Design the body of a quarter-turn hand valve that isolates a solvent pump for service. The datum is the middle of its level bore, in mm.

- **Tubes:** 3/4 in flared, one each side. The plain tube ends 46 out; the flare slips 13 inward over a 19.1 nose. The 1-12 nut's mouth stops 23 out, and a gauge ring 5 thick and 33 across fills the gap to the body.
- **Plug:** tapers 1 in 10 on diameter, 24 across at 13 up, lower end at -13. It has a 12 cross way and must be free to settle as it wears.
- **Gland:** M28 x 1.5, with a 26 nose that lands at 13 up. It needs locking against turning.
- **Supports:** two post tops 28 below, 27 in front and behind, tapped M5.

The knob takes 1 N m. Pure isopropanol or PGMEA, 8 L/min, 6.9 bar, 15 to 40 °C. 60 a year.

PTFE suits both solvents and lets the plug turn without grease. Both flare ends are turned from rod, with the thread and nose in one piece with the body, so no extra joints are needed. The middle is then milled and the taper seat bored.

- **Way:** 12 mm through the seat, opening to 15.85 in the ends. On the plug's 22.7 mm diameter that leaves 5.2 mm of sealing face between openings when shut. A 15.85 mm way would leave 0.3 mm. At 8 L/min the liquid runs at 1.2 m/s.
- **Seat:** tapered to match the plug and carried down to 15 below the bore's axis. The plug ends at 13, so the seat leaves 2 mm below it. The plug can settle less than 0.5 mm of that: there its stop pin lands on the gland, and the 3 mm O-ring that presses it down, squeezed to 2.5 mm when new, has gone slack. At 1 in 10 this takes up less than 0.05 mm of wear on the diameter.
- **Block:** 36 along the pipe, which leaves the 5 mm for each gauge ring and 6 mm of wall beside the seat's top.
- **Gland hole:** it ends on a shoulder at 13 up. A side hole takes an M4 locking screw.
- **Foot:** 68 long and 8 thick. Its screws are 54 apart, so 1 N m loads them with only 19 N each.

The model, in build123d:

```python
"""Hand valve body."""

from build123d import *

COARSE = {3: 0.5, 4: 0.7, 5: 0.8, 6: 1, 8: 1.25, 12: 1.75}
FINE_PITCH = 1.5
SHEET = 2
TUBE_D = 19.05
TUBE_WALL = 1.6
BORE_R = TUBE_D / 2 - TUBE_WALL
NUT_THREAD = 25.4
NOSE_D = 19.1
NOSE_L = 14
END_L = 26
PORT_L, NOSE_RELIEF, NOSE_RELIEF_D = END_L + SHEET, 3.5, 22.5  # a flare end that is turned on a body
VALVE_BASE_T = 8
VALVE_AXIS = 28
COCK_W = 36
COCK_REACH = 46
COCK_TOP = 26
PLUG_D = 24
PLUG_HALF = 13
GLAND_D = 28
PLUG_TAPER = 10
PLUG_FLOOR = -PLUG_HALF - 2
PLUG_WAY = 12
COCK_THROAT = 15
GLAND_SCREW_Z = 21
COCK_SCREWS = [(0, -27), (0, 27)]
UP = (Align.CENTER, Align.CENTER, Align.MIN)
CUT = Mode.SUBTRACT
X, Y, Z = Vector(1, 0, 0), Vector(0, 1, 0), Vector(0, 0, 1)


def outline(*corners):
    """A closed sketch through (x, y) or (x, y, radius); a negative radius is a chamfer."""
    with BuildSketch() as sketch:
        Polygon(*[corner[:2] for corner in corners], align=None)
        for x, y, radius in [corner for corner in corners if len(corner) == 3]:
            vertex = sketch.vertices().sort_by_distance((x, y, 0))[0]
            fillet(vertex, radius) if radius > 0 else chamfer(vertex, -radius)
    return sketch.sketch


def turned(*profile, mode=Mode.ADD):
    """Revolves a profile of (radius, z) about Z."""
    revolve(Plane.XZ * outline(*profile), Axis.Z, mode=mode)


def boss(d, at, way, length, mode=Mode.ADD):
    with Locations(Plane(at, z_dir=way)):
        Cylinder(d / 2, length, align=UP, mode=mode)


def bore(d, at, way, depth):
    boss(d, at, way, depth, CUT)


def tapped(d, at, way, depth, pitch=None):
    """A blind thread, drilled two pitches deeper."""
    pitch = pitch or COARSE[d]
    bore(d, at, way, depth)
    bore(round(d - pitch, 1), at, way, depth + 2 * pitch)


def holes(d, places, z, depth):
    """Upright holes from z downward."""
    with Locations(*[(x, y, z - depth) for x, y in places]):
        Cylinder(d / 2, depth, align=UP, mode=CUT)


def pad(w, h, z0, z1, r=0, at=((0, 0),), mode=Mode.ADD):
    with BuildSketch(Plane.XY.offset(z0)) as sketch, Locations(*at):
        RectangleRounded(w, h, r) if r else Rectangle(w, h)
    extrude(sketch.sketch, amount=z1 - z0, mode=mode)


def on(at, z=Z, x=None):
    """A place: origin, the way of the piece's z, and of its x."""
    return Location(Plane(at, x_dir=(Y if abs(z.X) > 0.9 else X) if x is None else x, z_dir=z))


def turned_nose():
    """A flare end with a relief behind its thread, before it is bored."""
    crest, neck = NUT_THREAD / 2, NOSE_RELIEF_D / 2
    with BuildPart() as part:
        turned((0, -1.5), (BORE_R + 0.4, -1.5), (NOSE_D / 2, -3), (NOSE_D / 2, -NOSE_L), (crest, -NOSE_L, -1.4), (crest, NOSE_RELIEF - PORT_L), (neck, NOSE_RELIEF - PORT_L), (neck, -PORT_L), (0, -PORT_L))
    return part.part


def plug_cone(z):
    return (PLUG_D - (PLUG_HALF - z) / PLUG_TAPER) / 2, z


with BuildPart() as part:
    pad(COCK_W, 68, -VALVE_AXIS, VALVE_BASE_T - VALVE_AXIS)
    pad(COCK_W, COCK_W + 2, -VALVE_AXIS, COCK_TOP)
    with Locations(on(X * COCK_REACH, X), on(-X * COCK_REACH, -X)):
        add(turned_nose())
    for way in (X, -X):
        bore(PLUG_WAY, (0, 0, 0), way, COCK_THROAT)
        bore(2 * BORE_R, way * COCK_THROAT, way, COCK_REACH)
    turned((0, PLUG_FLOOR), plug_cone(PLUG_FLOOR), plug_cone(PLUG_HALF), (0, PLUG_HALF), mode=CUT)
    bore(4, Z * GLAND_SCREW_Z, Y, COCK_W)  # locks the gland
    tapped(GLAND_D, Z * COCK_TOP, -Z, COCK_TOP - PLUG_HALF - 2 * FINE_PITCH, FINE_PITCH)
    holes(5.5, COCK_SCREWS, VALVE_BASE_T - VALVE_AXIS, VALVE_BASE_T)

result = part.part
```
